The handle of an electronic pipette ends in a foot formed by two half shells; this part holds them together and carries the liquid end, which users unscrew. Measured from its tip-side face toward the handle, the shells' egg-shaped foot starts at 4 mm (21.9 x 31.7 mm, reaching 21.2 mm in front of the axis) and grows to 22.4 x 32.2 mm at 12 mm; two 4.4 mm frame posts with 1.75 mm pilot holes, 5.4 mm either side of the axis, end at 2 mm. A 6 mm push rod slides on the axis and a 4.6 x 6 mm ejector link 16 mm in front of it, followed by a 6 mm clip that comes down to 1.4 mm. The liquid end has a 19 x 1 internal thread 8.5 mm deep and pushes with 30 N; we need 10,000 a year, proof against 70% ethanol.

One ring can close the shells, join them to the frame and carry the thread. I mould it in PA6-GF30, which is stiff enough for a thread in regular use, and the tool forms that thread.

- **Skirt:** a 1.25 mm wall covers 8 mm of the shells' foot with 0.05 mm of play a side, so the halves cannot spread.
- **Floor:** 2 mm thick, with two 2.4 mm holes. Tapping screws 6.5 mm long keep 4.5 mm in the frame's posts.
- **Spigot:** 8 mm long, 0.5 mm less than the mating thread. The liquid end therefore seats on the flat face, which takes the 30 N. The bore is 15.4 mm at the floor and clears the 4.2 mm screw heads by 0.2 mm.
- **Ejector:** the link gets a 4.9 x 6.3 mm slot. Its clip would strike the floor 0.6 mm before the end of the stroke, so a 7 mm pocket, 0.75 mm deep, receives it.

The model, in build123d:

```python
"""Collar. Its tip-side face, the brief's datum, lies at x = 129; X runs toward the handle and Z to the front."""

from build123d import *

PLAY = 0.15
SEAM = 3
COLLAR_X, COLLAR_L, COLLAR_FLOOR, NUT_THREAD, NUT_L = 129, 12, 2, 19, 8
COLLAR_SCREWS = [(-5.4, 0), (5.4, 0)]
PUSH_ROD_D = 6
ROD_Z = 16
LINK_SIZE = (4.6, 6)
DOWN = (Align.CENTER, Align.CENTER, Align.MAX)


def across(x):
    """The plane square to the axis at x; it sketches in Y and Z."""
    return Plane.YZ.offset(x)


def arch(x, half, base, top, full):
    """Half of the collar's outline at x: an ellipse at fullness 0, nearly square at 1."""
    blend = [(1, 0), (0.993 - 0.015 * full, 0.21 + 0.39 * full), (0.86 + 0.11 * full, 0.63 + 0.34 * full), (0.33 + 0.22 * full, 1.016 - 0.015 * full)]
    poles = [(x, half * a, base + (top - base) * b) for a, b in blend + [(-a, b) for a, b in blend[::-1]]]
    return Edge.make_bspline(poles, [0, 0, 0, 0, 1, 2, 3, 4, 5, 5, 5, 5], 3)


def collar_form(*stations):
    """The egg-shaped outline of the handle's foot, which widens away from the tip; a station is x and an inset."""
    rings = []
    for x, inset in stations:
        grow = 0.035 * (x - COLLAR_X) - inset
        rings.append(Wire([arch(x, 12.1 + grow, SEAM, 22.4 + grow, 0), arch(x, 12.1 + grow, SEAM, -11.6 - grow, 0.15)]))
    return Solid.make_loft(rings, ruled=True)


with BuildPart() as collar:
    add(collar_form((COLLAR_X, 0), (COLLAR_X + COLLAR_L, 0)))
    add(collar_form((COLLAR_X + COLLAR_FLOOR, 1.25), (145, 1.25)), mode=Mode.SUBTRACT)
    with Locations(across(COLLAR_X)):  # threaded spigot, guides of push rod and link, room for the clip
        Cylinder(NUT_THREAD / 2, NUT_L, align=DOWN)
        Cone(7.85, 7.7, NUT_L, align=DOWN, mode=Mode.SUBTRACT)
        Cylinder(PUSH_ROD_D / 2 + 0.12, 6, mode=Mode.SUBTRACT)
        with Locations(COLLAR_SCREWS):
            Cylinder(1.2, 6, mode=Mode.SUBTRACT)
        with Locations((0, ROD_Z)):
            Box(LINK_SIZE[0] + 2 * PLAY, LINK_SIZE[1] + 2 * PLAY, 6, mode=Mode.SUBTRACT)
        with Locations((0, ROD_Z, COLLAR_FLOOR)):
            Cylinder(3.5, 0.75, align=DOWN, mode=Mode.SUBTRACT)
    with Locations((COLLAR_X - 1.6, 0, 22)):  # notch in front of the ejector link
        Cylinder(2.6, 6, mode=Mode.SUBTRACT)

result = collar.part
```
